Four of these hang under the lifting frame of a rack-carrying robot, and a link pushes each one up. Together they raise 640 kg, so each takes 1.6 kN.

Set the datum on the link pin's axis, which runs across the robot. The frame's flat underside lies 18 mm above it. The frame is 13 mm thick and has two 9 mm holes, 32 mm apart along the robot, centred over the pin and 12.5 mm in from the lug's outer face. The pin has a 16 mm press seat, 24 mm long, and its collar bears on the lug's outer face. The link runs outside that face, its middle 9 mm away. A crank swings through below and comes within 34 mm of the pin's axis; it is 25 mm thick and lies in the same plane. The pin must stand square to the frame's movement, or the link will bind. 2,000 a year.

The link pushes outside the lug, so the lug is loaded in compression and also tipped. It needs thickness more than height. I cut it by laser from 25 mm S355, which also holds the pin's full 24 mm seat.

The tipping is small. About the outer edge, 1.6 kN × 9 mm is held by screws 12.5 mm in, which gives about 1.2 kN, or 0.6 kN on each of two M8 screws. Their threads go 19 mm down from the top face, either side of the pin hole, with 4 mm of steel between.

The lug is 50 mm wide at the frame and tapers below the pin, where 10 mm of steel is left under the hole. It ends 18 mm below the axis, so the crank passes with 16 mm to spare.

The top is faced first and the pin hole is reamed from that face. This sets both the 18 mm height and the pin's squareness.

CAD program (build123d, mm):

```python
"""Lug, lying on its side: the pin's axis is z, and y points up to the frame."""

import math
from build123d import *

FRONT = -1
REAR = 1
ENDS = (FRONT, REAR)
LUG_TAP = 19
CRANK_T = 25
PIN_D = 16
LUG_DROP = 18
LUG_W = 50
LUG_PITCH = 32


def pins(points, d, z0, z1):
    return [Solid.make_cylinder(d / 2, z1 - z0, Plane((x, y, z0))) for x, y in points]


def outline(points):
    """A polygon whose corners (x, y, radius) are rounded."""
    with BuildSketch(mode=Mode.PRIVATE) as sketch:
        Polygon(*[p[:2] for p in points], align=None)
        for x, y, r in points:
            if r:
                fillet(sketch.vertices().sort_by_distance((x, y, 0))[0], r)
    face = sketch.sketch.face()
    return face if face.normal_at().Z > 0 else -face


def turned(points):
    """A solid of revolution about z, from its half section (radius, z)."""
    with BuildPart(mode=Mode.PRIVATE) as body:
        with BuildSketch(Plane.XZ):
            Polygon(*points, align=None)
        revolve(axis=Axis.Z)
    return body.part


def bore(point, axis, d, depth):
    """A drilled hole from a point into the work: full diameter to its depth, then the drill's point."""
    tip = d / 2 * math.tan(math.radians(20))
    return Plane(point, z_dir=axis) * turned([(0, 0), (d / 2, 0), (d / 2, depth), (0, depth + tip)])


def pair(at, pitch, along_y=False):
    return [(at[0], at[1] + s * pitch / 2) if along_y else (at[0] + s * pitch / 2, at[1]) for s in ENDS]


def lug_outline(stock=0):
    x = LUG_W / 2
    return outline([(-x, LUG_DROP + stock, 0), (-x, -8, 6), (-12, -18, 10), (12, -18, 10), (x, -8, 6), (x, LUG_DROP + stock, 0)])


with BuildPart() as lug:
    extrude(lug_outline(), amount=CRANK_T)
    add(pins([(0, 0)], PIN_D, 0, CRANK_T), mode=Mode.SUBTRACT)
    add([bore((x, LUG_DROP, CRANK_T / 2), (0, -1, 0), 8, LUG_TAP) for x, _ in pair((0, 0), LUG_PITCH)], mode=Mode.SUBTRACT)  # M8

result = lug.part
```
